An electrician changing a burnt-out valve coil undoes just this part, which otherwise holds the coil on its tube and closes the joint against hose water. Measured outward from the coil's end face, a flat 39 mm square, the tube has a shoulder and a rolled lip of up to 31 mm diameter, then an M30 x 1.5 thread from 5 to 13.5 mm; an O-ring of 31 x 2 lies round the tube in a 34.2 mm recess in that face and must be covered and pressed in. About 14 mm of length is free beyond the coil, which runs hot for whole shifts, the tightening torque is about 4 N m, and we use 40,000 a year.

Hand torque on a large thread gives a modest clamp: 4 / (0.2 × 0.030) = 670 N. Glass-filled nylon carries that, does not rust under the hose, and comes out of the mould with its thread, formed by an unscrewing core.

The seat is 38 mm across, so it stays on the coil's 39 mm flat. Outside the 34.2 mm recess it bears on π/4 × (38² - 34.2²) = 215 mm², at about 3 MPa, and its inner part covers the O-ring.

A plain mouth, 31.6 mm wide and 4.5 mm deep, clears the tube's shoulder and lip. The thread follows up to the nut's end at 14 mm and so covers the whole thread of the tube.

For wet fingers there are 32 flutes round the 40 mm outside. They run out at a step 3 mm below the free end, so the cavity draws off them, and stop 2.5 mm above the seat, where a closed band remains.

The part in build123d (millimetres):

```python
"""Coil nut."""

from math import radians, tan
from build123d import *

NUT_THREAD = 30
DRAFT = 1
NUT_D, NUT_L, NUT_RIM_D, NUT_NECK, NUT_BAND, NUT_GRIP = 40, 14, 35, 1, 2.5, 11
NUT_SEAT_D, NUT_TIP_D, FLUTES, FLUTE_W, FLUTE_DEPTH = 38, 33, 32, 2.3, 1.6
NUT_MOUTH_D, NUT_MOUTH_L = 31.6, 4.5  # clears the tube's shoulder and lip


def slope(degrees):
    return tan(radians(degrees))


def turned(*steps):
    """A round solid about z, through its (diameter, z) corners."""
    with BuildPart() as solid:
        with BuildSketch(Plane.XZ):
            Polygon(*[(d / 2, z) for d, z in steps], align=None)
        revolve(axis=Axis.Z)
    return solid.part


with BuildPart() as nut:
    add(turned((NUT_THREAD, NUT_MOUTH_L), (NUT_MOUTH_D, NUT_MOUTH_L), (NUT_MOUTH_D, 0), (NUT_SEAT_D, 0), (NUT_SEAT_D, NUT_NECK),
               (NUT_D, NUT_NECK), (NUT_D - 2 * (NUT_GRIP - NUT_NECK) * slope(2 * DRAFT), NUT_GRIP), (NUT_RIM_D, NUT_GRIP),
               (NUT_TIP_D, NUT_L), (NUT_THREAD, NUT_L)))
    with BuildSketch(Plane.XY.offset(NUT_GRIP)):
        with PolarLocations(NUT_D / 2, FLUTES):
            Rectangle(2 * FLUTE_DEPTH, FLUTE_W)
    extrude(amount=NUT_BAND - NUT_GRIP, taper=DRAFT, mode=Mode.SUBTRACT)

result = nut.part
```
